Background: a leg of a motion platform ends in a bearing collar, which lets this fork of the upper universal joint twist. Heights are from the collar's top face.
- Collar: 80 mm across, 40 mm bore. Four M5 screws come up through it on a 68 mm circle, on and square to the ears' line. A 4 mm dowel, held in the fork, is 27 mm out on that line.
- The bearings' outer rings end 8 mm down the bore and are clamped by the fork through a shim with a 33 mm hole. It is drawn 1 mm thick, and is peeled to fit the bearings' widths, which ask for 1 to 1.5 mm.
- A 28 mm locknut and its stud rise 11 mm above the bearings.
- Cross: centred 53 mm up, with cups 27 mm across and 70 mm over their ends. Clips bear 26 mm to each side.
- The opposite fork's M5 screws, on a 68 mm circle at 45° to the ears, are tightened through this one.
- The ears pass the opposite fork's throat at up to 46° of tilt. It is 52 wide, with a round bottom 40.5 from the cross's centre.
- Load: 13 kN along the leg, either way.
- 240 a year, indoors.

The underside does two jobs at once. A pilot 7 mm long centres the fork in the bore, and its rim presses on the shim just as the flange seats, so four screws both hold the joint and clamp the bearings. Inside the rim a hollow 33 mm wide and 11 mm deep clears the locknut, with 1 mm left over the stud.

That hollow comes within 2.5 mm of the throat, and the M5 threads have only a 6 mm flange to hold in. This is why I choose 42CrMo4 over mild steel. In a pull each screw takes 13/4 = 3.3 kN.

The blank is turned from bar, the fork is milled and the cup seats are bored in line. Four 8 mm holes between the threads let a straight driver reach the opposite fork's screws. The ears are 38 mm wide, and a 2.5 mm chamfer round their outer faces takes off the corner that would strike the other throat at full tilt.

The model, in CadQuery:

```python
"""Swivel yoke. The rim of its pilot clamps the swivel's bearings.
The origin is the cross's centre, with the ears along x; the collar's top face lies at z = -53."""

import math
import cadquery as cq

DRILL_POINT, REAM_STOCK = 140, 0.15
LEAD_IN = 0.5  # chamfer on pilot, flange and cup seats
PILOT_PLAY = 0.04
DOWEL_D = 4
DOWEL_IN = 5
DOWEL_TIGHT = 0.02  # the hole that keeps a pin is reamed this much under size
PILOT_D = 40
YOKE_DOWEL_R = 27
DRIVER_HOLE_D = 8
ABUT_D = 33
height, flange_d, flange_t, neck_d, swing_d, across = 53, 80, 6, 55, 84, 76
pilot_l, hollow_l = 7, 11
screw, circle = 5, 68
ear_chamfer = 2.5
EAR_W, EAR_GAP, EAR_STEP = 38, 52, 24
NECK_TOP_D, NECK_LAND, FLARE_R = 66, 4, 10.5
CUP_D = 27


def dowel_hole(x, y, z):
    """A reamed hole up from (x, y, z), on a drilled core that ends in the drill's point."""
    r, core, core_depth = (DOWEL_D - DOWEL_TIGHT) / 2, (DOWEL_D - REAM_STOCK) / 2, DOWEL_IN + 1
    tip = core_depth + core / math.tan(math.radians(DRILL_POINT / 2))
    return (
        cq.Workplane("XZ", origin=(x, y, z))
        .polyline([(0, 0), (r, 0), (r, DOWEL_IN), (core, DOWEL_IN), (core, core_depth), (0, tip)])
        .close()
        .revolve(360, (0, 0, 0), (0, 1, 0))
    )


def ear_rim(size, face):
    """What a chamfer takes off the ear whose flat lies on x = face."""
    edge = [(face + 1, EAR_W / 2 - size - 1), (face - size - 1, EAR_W / 2 + 1), (face + 1, EAR_W / 2 + 1)]
    sides = cq.Workplane("XY").polyline(edge).close().extrude(-EAR_STEP - 1).mirror("XZ", union=True)
    return cq.Workplane("XY").polyline(edge).close().revolve(180, (0, 0, 0), (1, 0, 0)).union(sides)


back, top = -height, flange_t - height
end = back - pilot_l
tip, pilot, flange = EAR_W / 2 + 1, (PILOT_D - PILOT_PLAY) / 2, flange_d / 2
flat = across / 2

part = (
    cq.Workplane("XZ")
    .polyline([
        (0, end), (pilot - LEAD_IN, end), (pilot, end + LEAD_IN), (pilot, back),
        (flange - LEAD_IN, back), (flange, back + LEAD_IN), (flange, top),
        (neck_d / 2, top), (neck_d / 2, top + NECK_LAND), (NECK_TOP_D / 2, -EAR_STEP),
        (swing_d / 2, -EAR_STEP), (swing_d / 2, tip), (0, tip),
    ])
    .close()
    .revolve(360, (0, 0, 0), (0, 1, 0))
)

# throat
part = part.cut(
    cq.Workplane("XZ", origin=(0, 0, top + 0.5 + 1.5 * EAR_GAP))
    .slot2D(3 * EAR_GAP, EAR_GAP, 90)
    .extrude(flange * 1.2, both=True)
)

# round ears that flare into the neck
ear, root = EAR_W / 2, top + 1
part = part.intersect(
    cq.Workplane("YZ")
    .moveTo(-2 * flange, end - 1)
    .lineTo(2 * flange, end - 1)
    .lineTo(2 * flange, root)
    .lineTo(ear + FLARE_R, root)
    .tangentArcPoint((ear, root + FLARE_R), relative=False)
    .lineTo(ear, 0)
    .threePointArc((0, ear), (-ear, 0))
    .lineTo(-ear, root + FLARE_R)
    .tangentArcPoint((-ear - FLARE_R, root), relative=False)
    .lineTo(-2 * flange, root)
    .close()
    .extrude(2 * flange, both=True)
)

# flats and cup seats
part = part.cut(
    cq.Workplane("XY")
    .pushPoints([(flat + EAR_W / 2, 0), (-flat - EAR_W / 2, 0)])
    .box(EAR_W, 2 * EAR_W, 2 * EAR_STEP + 2)
)
for plane, x in (("YZ", flat), ("ZY", -flat)):
    part = part.copyWorkplane(cq.Workplane(plane, origin=(x, 0, 0))).cskHole(CUP_D, CUP_D + 2 * LEAD_IN, 90, depth=flat)
rim = ear_rim(ear_chamfer, flat)
part = part.cut(rim).cut(rim.mirror("YZ"))

# screw, dowel and driver holes, from the flange's back
part = part.cut(
    cq.Workplane("XY", origin=(0, 0, back))
    .polarArray(circle / 2, 0, 360, 4)
    .circle(screw / 2)
    .extrude(flange_t)
)
part = part.cut(dowel_hole(YOKE_DOWEL_R, 0, back))
part = part.cut(
    cq.Workplane("XY", origin=(0, 0, back))
    .polarArray(circle / 2, 45, 360, 4)
    .circle(DRIVER_HOLE_D / 2)
    .extrude(flange_t)
)

# room for the locknut and its stud
part = part.cut(cq.Workplane("XY", origin=(0, 0, end)).circle(ABUT_D / 2).extrude(hollow_l))

result = part
```
